This piece closes the gearbox under one rotor of a toy quadcopter and is also the landing foot there. Heights are below the joint with the pod; angles are about the rotor axis, 0° outward.

- Pod rim: radius 20.8 mm, wall 0.7 mm.
- Drive carrier: three arms, 2.8 mm wide and 1.2 mm thick, lie directly below the joint at 0° and ±77°. Screws 1.4 x 6 mm pass cover and arms at radius 18.2 mm into the pod.
- Gear: radius 14.24 mm, 10.8 to 12.8 mm down. Its 3.8 mm sleeve and 3.4 mm shaft head reach 21.7 mm down. End float ±0.2 mm.
- At 180°, 16 mm out: a 10.3 mm motor sleeve to 9.5 mm, then a pinion of radius 2.5 mm to 13.5 mm.
- Body's arm, at 180°: covers from above what stands out past the pod's rim there. Its lower shell is cut to this piece's outline, with a gap of 0.2 mm.
- Ground: 47.5 mm down.
- Load: 0.34 J in a flat drop, down to 0 °C.
- Quantity: 400,000 a year.

The foot has to absorb a landing, so I mould it in impact polypropylene and let it flex. Bowl and foot are one piece, which saves a joint in the load path.

The bowl is 0.7 mm thick and follows the gear, with a bulge round the pinion. A 5 mm hole lets the gear's sleeve and the shaft head through, and six 5.5 mm holes ventilate the floor.

The foot is a cage of three legs, open at 180°. The legs thin from 2.7 mm at the bowl to 1.7 mm at the ground and are joined by a sole 3.2 mm high. The two windows between them stand square to each other, so two slides form them.

Each carrier arm lies in a pocket in a column. The screw head seats 2.8 mm below the joint, which leaves 1.6 mm of plastic to clamp the arm and 3.2 mm of thread in the pod. Two tongues locate the rim.

CAD program (FreeCAD, mm):

```python
"""Motor cover. z runs up from the ground, with the joint at SEAM; the rotor axis is x = y = 0, and +x points outward."""

import math
import FreeCAD as App
import Part
from FreeCAD import Vector

SEAM = 47.5
WALL, DRAFT, PLAY = 0.7, 0.6, 0.2
CLEAR = 1.6
WELL = 3
TONGUE_H = 2
TONGUE_W = 1.6
POD_R = 20.8
BOWL = [(POD_R, SEAM), (20.4, 42), (19.3, 37), (17.4, 33)]
BOWL_FLOOR, BOWL_HOLE = [(9.4, 32.3), (3.8, 28)], 5
FLOOR_VENTS = [(9.8, angle) for angle in (-120, -72, -24, 24, 72, 120)], 5.5  # (radius, angle) of each, diameter
BULGE = [(31.4, 7.3), (SEAM, 8.1)]
LEG_ANGLES = (-77, 0, 77)
COVER_SCREW_R, COVER_NOTCH = 18.2, 41
COVER_SEAT = SEAM - 2.8
COVER_TONGUES = (-125, 125)
CAGE_TOP, CAGE_FOOT, CAGE_SPAN = (13.8, 16.5), (14.5, 16.2), 172  # inner and outer radius; degrees
CAGE_FLARE = (3.2, 15)  # how far, and from how far down, the side legs widen toward the pod
WINDOW_W, WINDOW_Z, WINDOW_R = 15.3, (3.2, 32.1), 3.3
WINDOW_START, WINDOW_OFFSET = 10.3, 0.8
WINDOW_ANGLES = [angle / 2 for angle in LEG_ANGLES[::2]]
TOE_R, TOE_H = 17.6, 2.4
MODULE = 0.4
PINION_TEETH = 10
GEAR_TEETH = 70
CENTRES = MODULE * (PINION_TEETH + GEAR_TEETH) / 2
GEAR_Z = (34.7, 36.7)
SHAFT_Z = (25.8, 27)
SPIDER_W = 2.8
SPIDER_T = 1.2
UP = Vector(0, 0, 1)


def turns(angles):
    return [App.Placement(Vector(0, 0, 0), App.Rotation(UP, angle)) for angle in angles]


def spots(points):
    return [App.Placement(Vector(x, y, 0), App.Rotation()) for x, y in points]


WINDOWS = [turns([45 * way])[0] * spots([(0, -way * WINDOW_OFFSET)])[0] for way in (-1, 1)]  # square to each other, for the mould's two slides


def polar(r, angle):
    return r * math.cos(math.radians(angle)), r * math.sin(math.radians(angle))


def outline(x, y, z, low=0, high=0):
    """A rectangle at the height z; low and high are the corner radii at the two ends of y."""
    (x0, x1), (y0, y1) = x, y
    if not low:
        return Part.makePolygon([Vector(x0, y0, z), Vector(x1, y0, z), Vector(x1, y1, z), Vector(x0, y1, z), Vector(x0, y0, z)])
    arcs = []
    for cx, cy, r, start in (
        (x0 + low, y0 + low, low, 180),
        (x1 - low, y0 + low, low, 270),
        (x1 - high, y1 - high, high, 0),
        (x0 + high, y1 - high, high, 90),
    ):
        points = [polar(r, start + angle) for angle in (0, 45, 90)]
        arcs.append(Part.Arc(*[Vector(cx + px, cy + py, z) for px, py in points]))
    edges = []
    for arc, following in zip(arcs, arcs[1:] + arcs[:1]):
        edges += [arc.toShape(), Part.makeLine(arc.EndPoint, following.StartPoint)]
    return Part.Wire(edges)


def rod(d, start, end):
    """A plain cylinder between two heights."""
    return Part.makeCylinder(d / 2, abs(end - start), Vector(0, 0, min(start, end)))


def pin(d, start, end, draft=DRAFT):
    """A boss or a cored hole: d across at the height start, and wider by the draft toward the height end."""
    height = abs(end - start)
    return Part.makeCone(d / 2, d / 2 + math.tan(math.radians(draft)) * height, height, Vector(0, 0, start), Vector(0, 0, end - start))


def rib(x, y, start, end, corner=0, draft=DRAFT):
    """A rib or a pocket: x by y at the height start, and wider by the draft toward the height end."""
    wires = []
    for z, more in ((start, 0), (end, math.tan(math.radians(draft)) * abs(end - start))):
        r = corner + more if corner else 0
        wires.append(outline((x[0] - more, x[1] + more), (y[0] - more, y[1] + more), z, r, r))
    return Part.makeLoft(wires, True, True)


def about(middle, size):
    return middle - size / 2, middle + size / 2


def tongue(wall_x, lean):
    """The tip of a rib that stands above the seam, inside the other half's wall at wall_x, and lines the halves up."""
    wires = []
    for z, back, thick in ((SEAM, 0.1, WALL), (SEAM + TONGUE_H, 0.1 + lean, WALL - 0.05)):
        wires.append(outline((wall_x - TONGUE_W, wall_x - back), about(0, thick), z))
    return Part.makeLoft(wires, True, True)


def at_all(places, *shapes):
    return [shape.transformed(place.toMatrix()) for place in places for shape in shapes]


def pod_ring(r, angles=LEG_ANGLES):
    return spots(polar(r, angle) for angle in angles)


def bowl_form(inset):
    """A pod's lower half, with the bulge round the pinion."""
    side = [(r - 1.04 * inset, z) for r, z in BOWL[:-1]] + [(BOWL[-1][0] - 0.65 * inset, BOWL[-1][1] + inset)]
    floor = [(r - 0.3 * inset, z + inset) for r, z in BOWL_FLOOR]
    (z0, r0), (z1, r1) = BULGE
    bulge = Part.makeCone(r0 - 1.05 * inset, r1 - inset, z1 - z0 - 1.1 * inset, Vector(-CENTRES, 0, z0 + 1.1 * inset))
    bulge = bulge.makeFillet(2.5 - inset, [min(bulge.Edges, key=lambda e: e.CenterOfMass.z)])
    # the profile lies on the bulge's side, which keeps the seam of the revolved faces out of the wall
    curve = Part.BSplineCurve()
    curve.interpolate([Vector(-r, 0, z) for r, z in side])
    rest = [side[-1], *floor, (0, floor[-1][1]), (0, SEAM), side[0]]
    lines = Part.makePolygon([Vector(-r, 0, z) for r, z in rest])
    profile = Part.Face(Part.Wire([curve.toShape()] + lines.Edges))
    bowl = profile.revolve(Vector(0, 0, 0), UP, 360)
    return bowl.fuse(bulge).removeSplitter()


def cover_wells():
    """Screw wells, open to the side where the bowl draws in."""
    foot = BOWL[-1][1] - 1
    notch = rib((COVER_SCREW_R - WELL / 2 - 0.05, POD_R + 3), about(0, WELL + 0.1), COVER_NOTCH, foot, WELL / 2, draft=1)
    well = pin(WELL, COVER_SEAT, COVER_NOTCH).translated(Vector(COVER_SCREW_R, 0, 0))
    return at_all(turns(LEG_ANGLES), well, notch)


def cage_window():
    """The opening between two legs, along x."""
    length = 2 * POD_R
    wires = []
    for z, more in ((WINDOW_START, 0), (WINDOW_START + length, math.tan(math.radians(DRAFT)) * length)):
        height = (WINDOW_Z[0] - more, WINDOW_Z[1] + more)
        wires.append(outline(about(0, WINDOW_W + 2 * more), height, z, WINDOW_R + more, WINDOW_R - 0.3 + more))
    window = Part.makeLoft(wires, True, True)
    # x, y and z of the profile become y, z and x
    return window.transformed(App.Placement(Vector(0, 0, 0), App.Rotation(Vector(1, 1, 1), 120)).toMatrix())


def spider(play=0):
    """The carrier's three arms. Their ends lie in the cover's columns, and the cover's screws clamp them to the pod."""
    r, z = SPIDER_W / 2 + play, SEAM - SPIDER_T
    a, b = Vector(0, -r, z), Vector(COVER_SCREW_R, -r, z)
    c, d = Vector(COVER_SCREW_R, r, z), Vector(0, r, z)
    slot = Part.Wire([
        Part.makeLine(a, b),
        Part.Arc(b, Vector(COVER_SCREW_R + r, 0, z), c).toShape(),
        Part.makeLine(c, d),
        Part.Arc(d, Vector(-r, 0, z), a).toShape(),
    ])
    arm = Part.Face(slot).extrude(Vector(0, 0, SPIDER_T))
    arms = at_all(turns(LEG_ANGLES), arm)
    return arms[0].multiFuse(arms[1:]).removeSplitter()


top = BOWL[-1][1] + 0.3

# the sole swells between the legs
root = sum(CAGE_FOOT) / 2
a, b = Vector(*polar(root, 28), 0), Vector(*polar(root, -28), 0)
toe = Part.Face(Part.Wire([
    Part.Arc(a, Vector(TOE_R, 0, 0), b).toShape(),
    Part.Arc(b, Vector(root, 0, 0), a).toShape(),
])).extrude(Vector(0, 0, TOE_H))

section = [(CAGE_FOOT[0], 0), (CAGE_FOOT[1], 0), (CAGE_TOP[1], top), (CAGE_TOP[0], top), (CAGE_FOOT[0], 0)]
cage = Part.Face(Part.makePolygon([Vector(-r, 0, z) for r, z in section])).revolve(Vector(0, 0, 0), UP, 360)

# open toward the body, with rounded heels
end = root * math.cos(math.radians(CAGE_SPAN / 2))
points = [(end + 4.4, 0), (POD_R, 0), (POD_R, top), (end - CAGE_FLARE[0], top), (end - 0.1, top - CAGE_FLARE[1]), (end + 0.4, 4)]
points = [Vector(x, -POD_R, z) for x, z in points]
bow = (4.1 - math.sqrt(4.1**2 - 8)) / math.sqrt(2)  # the heel has a radius of 4.1
heel = Part.Arc(points[-1], Vector(end + 2.4 - bow, -POD_R, 2 - bow), points[0]).toShape()
legs = Part.Face(Part.Wire(Part.makePolygon(points).Edges + [heel])).extrude(Vector(0, 2 * POD_R, 0))
cage = cage.common(legs)
cage = cage.cut(at_all(WINDOWS, cage_window()))
cage = cage.fuse(at_all(turns(WINDOW_ANGLES), toe)).removeSplitter()

tongues = turns(COVER_TONGUES)
column = SPIDER_W + PLAY + 2 * WALL
room = bowl_form(WALL)
room = room.cut(at_all(turns(LEG_ANGLES), rib((COVER_SCREW_R - column / 2, POD_R + 4), about(0, column), SEAM, BOWL_FLOOR[0][1], column / 2 - 0.1, draft=1)))
room = room.cut(at_all(tongues, rib((POD_R - WALL - TONGUE_W, POD_R), about(0, WALL), SEAM, BOWL_FLOOR[0][1])))

cover = bowl_form(0).fuse(cage).removeSplitter()
cover = cover.cut(room)
cover = cover.fuse(at_all(tongues, tongue(POD_R - WALL, 0.5))).removeSplitter()
cover = cover.cut([*cover_wells(), spider(PLAY / 2)])
cover = cover.cut(at_all(spots(polar(*place) for place in FLOOR_VENTS[0]), rod(FLOOR_VENTS[1], SHAFT_Z[0], GEAR_Z[0])))
cover = cover.cut([rod(BOWL_HOLE, SHAFT_Z[0], GEAR_Z[0]), *at_all(pod_ring(COVER_SCREW_R), pin(CLEAR, COVER_SEAT - 0.1, SEAM))])

result = cover.removeSplitter()
Part.show(result)
```
